Mains parts sit inside a formed ABS cover that is open at the back, where an iron beam enters through its neck; this piece closes the neck so that a 12 mm test finger can't get in. Datum: the cover's lower edge, on the centre line. Inside, the neck is 148 mm wide at the bottom and 134 mm at the roof, 137 mm up, with 3 mm corner radii. The beam is 91 mm wide there, narrowing slightly upward, and its top is 86 mm up; on it lie an 8.2 mm flex, a 3.8 mm lead and two 1.6 mm wires, side by side. The cover is lowered over the beam with the guard already in it, and two stiffening ribs under the roof, 22 mm either side of centre, end against it. It carries no other load. 300 a year, indoors.

The cover comes down from above, so the guard has to be an arch, open at the bottom. I cut it from 4 mm flame-retardant ABS sheet: it insulates, and it can be glued to the ABS cover and to the two ribs without screws near the mains.

The outside follows the neck, with 4 mm corners at the roof so that they clear the cover's 3 mm radii. The inside leaves about 2.5 mm each side of the beam at its foot, enough to lower the cover without scraping and far too little for a finger.

The cables need more height. Only there, over a width of 44 mm, the opening rises to 95.5 mm, about 9.6 mm above the beam. The 8.2 mm flex fits, and a 12 mm finger does not. The slit's corners are rounded so they don't cut the sheath.

CAD program (CadQuery, mm):

```python
"""Guard."""

import math
import cadquery as cq

COLUMN_Y = 292
HUB_D = 120
BEAM_Z = 354
BEAM_H = 82
NOSE_Y = -24
NOSE_W = 44
HOOD_Z, HOOD_H, HOOD_WALL, HOOD_R = 348, 140, 3, 6
NECK_W = 154
NECK_LEAN = 3
TRAY_REAR = 168
TRAY_GAP = 1
GUARD_Y, GUARD_T, GUARD_GAP, WIRE_GAP = TRAY_REAR + TRAY_GAP, 4, 2.5, (44, 10)  # keeps fingers from the mains


def tan(degrees):
    return math.tan(math.radians(degrees))


def beam_half_width(y):
    return NOSE_W / 2 + (y - NOSE_Y) / (COLUMN_Y - NOSE_Y) * (HUB_D - NOSE_W) / 2


def guard_outline():
    """Seen along the beam, x across from the centre line and y up from the cover's lower edge (the sheet lies flat, its thickness along z): it fills the cover's neck round the beam, and leaves a slit for the wires."""
    roof, foot, beam = HOOD_H - HOOD_WALL, NECK_W / 2 - HOOD_WALL, beam_half_width(GUARD_Y + GUARD_T) + GUARD_GAP
    crown = BEAM_Z + BEAM_H - HOOD_Z
    half = [(WIRE_GAP[0] / 2, crown + WIRE_GAP[1] - GUARD_GAP, 3), (WIRE_GAP[0] / 2, crown, 2), (beam, crown, 2), (beam, 0, 2), (foot, 0, 2),
            (foot - roof * tan(NECK_LEAN), roof, HOOD_R - 2)]
    return half + [(-x, z, r) for x, z, r in reversed(half)]


outline = guard_outline()
thickness = GUARD_T

blank = cq.Workplane("XY").polyline([(x, y) for x, y, r in outline]).close().extrude(thickness)
for x, y, r in outline:
    blank = blank.edges("|Z").edges(cq.selectors.NearestToPointSelector((x, y, thickness / 2))).fillet(r)

result = blank
```
